- Holds the upper end of an upright UV-C tube lamp on a robot's mast, and keeps its pins pressed into the socket below while the robot drives.
- Datum: the lamp's top end. Its axis is 12 mm in front of the mast's flat wall. The upper cap is 18.5 mm across, 16 mm long and has no contacts.
- Length of lamp and mast, with heat, varies by ±1.5 mm.
- A soft silicone foam pad, 18 mm across and 8 mm thick, is at hand to press on the lamp. Squeezed by a quarter it gives some 7 N.
- The wall has an M3 nut 12 mm above the datum, behind the lamp's axis.
- A radar looks out of the wall from 23 mm above the datum upward, and must not be covered. A sleeve round the mast begins at 49 mm.
- Lamps are changed by hand with one hexagon key. Strong ultraviolet light; 80 a year.

A cup over the blind cap does the whole job with one screw.

- *Fit:* the bore is 19 mm, 0.25 mm a side over the cap, and covers its upper 8 mm. The wall is 2 mm.
- *Length:* the cup's floor lies 6 mm above the lamp, so the 8 mm pad is squeezed by 2 mm. With ±1.5 mm of variation, 0.5 to 3.5 mm of squeeze remains, and the lamp is never loose or jammed.
- *Height:* the domed top ends 19 mm above the lamp, 4 mm below the radar. To free the lamp, the keeper rises by its 8 mm grip and comes forward, well below the sleeve.
- *Screw:* a solid block behind the cup reaches back to the wall. The M3 screw passes straight through above the pad, its head sunk to 16 mm from the wall.

Cup, block and sunk hole in one small piece suit nylon powder printing; 80 a year wouldn't repay a mould. Bare PA12 suffers under this light, so it is painted.

The model, in FreeCAD:

```python
"""Lamp keeper. A cup over the lamp's blind upper cap, whose pad presses the lamp into its socket with some 7 N until this is unscrewed.

The mast's wall is z = 0, and y points up from the screw's axis, 12 above the lamp's top end.
ARCH_Z, LAMP_Z, LAMP_TOP, KEEPER_Z and KEEPER_TOP are heights above the floor."""

import math
import FreeCAD as App
import Part
from FreeCAD import Vector

CLEAR = {3: 3.4, 4: 4.5, 5: 5.5, 6: 6.6, 8: 8.2}
ARCH_Z = 1269
LAMP_L = 692
LAMP_CAP_D = 18.5
LAMP_OFF = 12
LAMP_Z = 556
LAMP_TOP = LAMP_Z + LAMP_L
HOLDER_FLOOR = 16
KEEPER_Z, KEEPER_D, KEEPER_GRIP, KEEPER_TOP = 1260, 23, 8, ARCH_Z - 2  # its top ends 2 below ARCH_Z, the sill of the radar's opening
LAMP_PAD_ROOM = 6
ROUND = 7


r, seat, top = KEEPER_D / 2, LAMP_TOP + LAMP_PAD_ROOM - KEEPER_Z, KEEPER_TOP - KEEPER_Z
low, bore = LAMP_TOP - KEEPER_GRIP - KEEPER_Z, LAMP_CAP_D / 2 + 0.25

corners = [(r - ROUND, top), (0, top), (0, seat), (bore, seat), (bore, low + 0.5), (bore + 0.5, low), (r, low), (r, top - ROUND)]
points = [Vector(x, y, LAMP_OFF) for x, y in corners]
lines = Part.makePolygon(points)
middle = Vector(r - ROUND, top - ROUND, LAMP_OFF) + Vector(1, 1, 0) * (ROUND * math.sqrt(0.5))
arc = Part.Arc(points[-1], middle, points[0]).toShape()
section = Part.Face(Part.Wire(lines.Edges + [arc]))

keeper = section.revolve(Vector(0, 0, LAMP_OFF), Vector(0, 1, 0), 360)
block = Part.makeBox(14, top - 1 - seat, LAMP_OFF, Vector(-7, seat, 0))
keeper = keeper.fuse(block).removeSplitter()

hole = Part.makeCylinder(CLEAR[3] / 2, LAMP_OFF + r + 2, Vector(0, 0, -1))
counterbore = Part.makeCylinder(3.1, LAMP_OFF + r - HOLDER_FLOOR + 1, Vector(0, 0, HOLDER_FLOOR))
keeper = keeper.cut(hole.fuse(counterbore)).removeSplitter()

result = keeper
Part.show(result)
```
